At the foot of a sliding mast tube sits a pair of guides, one on each side, and this is one of them: 10,000 a year. The sliding tube is 30 mm outside with a 1.2 mm wall, and has a 5 mm hole on each side, 21 above its foot. It runs in a tube of 32.6 mm bore with two opposite ribs, 3.6 wide and 0.9 high, a quarter turn from the holes; the ribs must keep it from turning. The outer tube ends 253 above the lowered foot, at a collar whose shoulder stops the guide and which holds the sliding tube for another 19.5. At least 200 mm of travel is wanted. A push on the lamp brings 30 N m to this joint. Below the lowered foot there are 2 mm of room. Expect damp and grit, and no grease.

Dry sliding on anodised aluminium points to acetal, moulded. The half shell is 1.1 mm thick and 32.2 mm across outside, which gives 0.4 mm of play in the bore. It stops 2 mm short of the middle plane, so a pair leaves gaps of 4 mm in which the 3.6 mm ribs run.

Its length trades stiffness for height. At 42 mm the tube still travels 211 mm, and with the collar it is guided over 61.5 mm, so 30 N m becomes roughly 500 N at each end.

A 4.8 mm peg at mid-length enters the tube's hole and takes the blow when the guide meets the collar. It ends 0.2 mm short of the tube's bore, clear of the cable. The outer tube keeps the peg in, so nothing else holds the bush. A flange, 1.4 mm deep with bevelled edges, covers the tube's sawn foot.

The model, in FreeCAD:

```python
"""Large bush."""

import FreeCAD as App
import Part
from FreeCAD import Vector

TUBES, TUBE_WALL, PLAY = (35, 30, 25, 20), 1.2, 0.4
BUSH_GAP = 4
BUSHES, PEG_D = (42, 32, 24), 5  # lengths of the guide bushes


def make_bush(k):
    """Half of the guide at the foot of the tube in tube k."""
    r, outer = TUBES[k + 1] / 2, (TUBES[k] - PLAY) / 2 - TUBE_WALL
    lip = r - TUBE_WALL
    half = Part.makeBox(2 * outer, 4 * outer, 4 * BUSHES[k], Vector(BUSH_GAP / 2, -2 * outer, -2 * BUSHES[k]))
    peg = Part.makeCylinder(
        PEG_D / 2 - 0.1,
        TUBE_WALL + 0.1,
        Vector(r - TUBE_WALL + 0.2, 0, BUSHES[k] / 2),
        Vector(1, 0, 0),
    )
    profile = [(r, 0), (lip, 0), (lip, -0.8), (lip + 0.6, -1.4), (outer - 0.6, -1.4), (outer, -0.4), (outer, BUSHES[k]), (r, BUSHES[k])]
    points = [Vector(0, -x, z) for x, z in profile]
    face = Part.Face(Part.makePolygon(points + points[:1]))
    ring = face.revolve(Vector(0, 0, 0), Vector(0, 0, 1), 180)
    return ring.common(half).fuse(peg).removeSplitter()


result = make_bush(0)
Part.show(result)
```
